- Joins a 100 mm omni wheel to its 6 mm shaft, so that the wheel runs true and comes off with hand tools.
- Datum: the outer face of the shaft's 9 mm collar.
- Shaft: 5.99 mm, ends at 28 mm, with a flat (2.5 mm from the axis) from 1 to 17 mm.
- Wheel: its inner face lies at 24 mm, flat out to 58 mm diameter. It has a 28 mm bore and 4.5 mm holes every 30° on a 47.5 mm circle, each opening into a 7.3 mm hexagon pocket at the face. M4 cap screws with 7 mm heads go in from the hub's side.
- Turning rollers bulge past that face from 35 mm radius outward.
- A fixed block ends 1 mm inboard of the datum.
- Torque 1.3 N·m both ways; 30 N at the tread, up to 52 mm from the datum.
- Eight a year.

All the surfaces that make the wheel run true are round and share an axis, so the hub is turned from 6061 aluminium and its holes are drilled afterwards.

A 27.7 mm spigot, 4 mm long, centres the wheel in its 28 mm bore. The flange behind it is 58 mm across, the same as the wheel's flat face, and stays inside the rollers. It is 4 mm thick.

Six 4.5 mm holes lie on the 47.5 mm circle. Three take screws, so the hub can be fitted in steps of 60°.

The barrel is 26 mm across. That leaves 7 mm beside each screw head, and its wall gives the set screws 10 mm of thread length. Two M4 set screws, 5 and 13 mm from the end, stand on the shaft's one flat. The second shares the reversing torque and steadies the hub against rocking. The bore runs the full 28 mm, so the shaft supports the hub to the end of its spigot.

The part in build123d (millimetres):

```python
"""Wheel hub."""

import math
from build123d import *

M4 = 4
CLEAR_M4 = 4.5
EDGE = 0.5  # broken edges and lead-ins
WHEEL_R = 137  # from the robot's middle to the wheel's mid-plane
ROW = 10  # from the mid-plane to a row
WEB_HALF = 8
BOLT_R = 23.75
WHEEL_HALF = ROW + WEB_HALF
GEAR_L = 14
GEAR_RECESS_DEPTH = 3
BORE = 6
BEARING_W = 6
SPACER_L = 5
COLLAR_L = 5
MOTOR_R = 57
SPACER_R = MOTOR_R + BEARING_W  # the inner bearing and the motor's boss both end here
GEAR_R = SPACER_R + SPACER_L - GEAR_RECESS_DEPTH
BLOCK_R = GEAR_R + GEAR_L + SPACER_L
COLLAR_R = BLOCK_R + BEARING_W
HUB_R = COLLAR_R + COLLAR_L
FLANGE_D, FLANGE_T, FLANGE_HOLES = 58, 4, 6
BARREL_D = 26
SPIGOT_D, SPIGOT_L = 27.7, 4
HUB_SEAT = WHEEL_R - WHEEL_HALF - HUB_R
HUB_L = HUB_SEAT + SPIGOT_L
HUB_SCREWS_Z = (5, 13)

flange_z = HUB_SEAT - FLANGE_T
with BuildPart() as hub:
    with BuildSketch(Plane.XZ) as section:
        Polygon((BORE / 2, 0), (BARREL_D / 2, 0), (BARREL_D / 2, flange_z), (FLANGE_D / 2, flange_z),
                (FLANGE_D / 2, HUB_SEAT), (SPIGOT_D / 2, HUB_SEAT), (SPIGOT_D / 2, HUB_L), (BORE / 2, HUB_L), align=None)
        outer = [(BORE / 2, 0), (BARREL_D / 2, 0), (FLANGE_D / 2, flange_z), (FLANGE_D / 2, HUB_SEAT), (SPIGOT_D / 2, HUB_L)]
        chamfer([v for v in section.vertices() if any(math.dist((v.X, v.Y), p) < 0.01 for p in outer)], EDGE)
    revolve(axis=Axis.Z)
    with PolarLocations(BOLT_R, FLANGE_HOLES):
        Hole(CLEAR_M4 / 2)
    with BuildSketch(Plane.YZ):
        with Locations(*[(0, z) for z in HUB_SCREWS_Z]):
            Circle(M4 / 2)  # M4 set screws
    extrude(amount=BARREL_D, mode=Mode.SUBTRACT)

result = hub.part
```
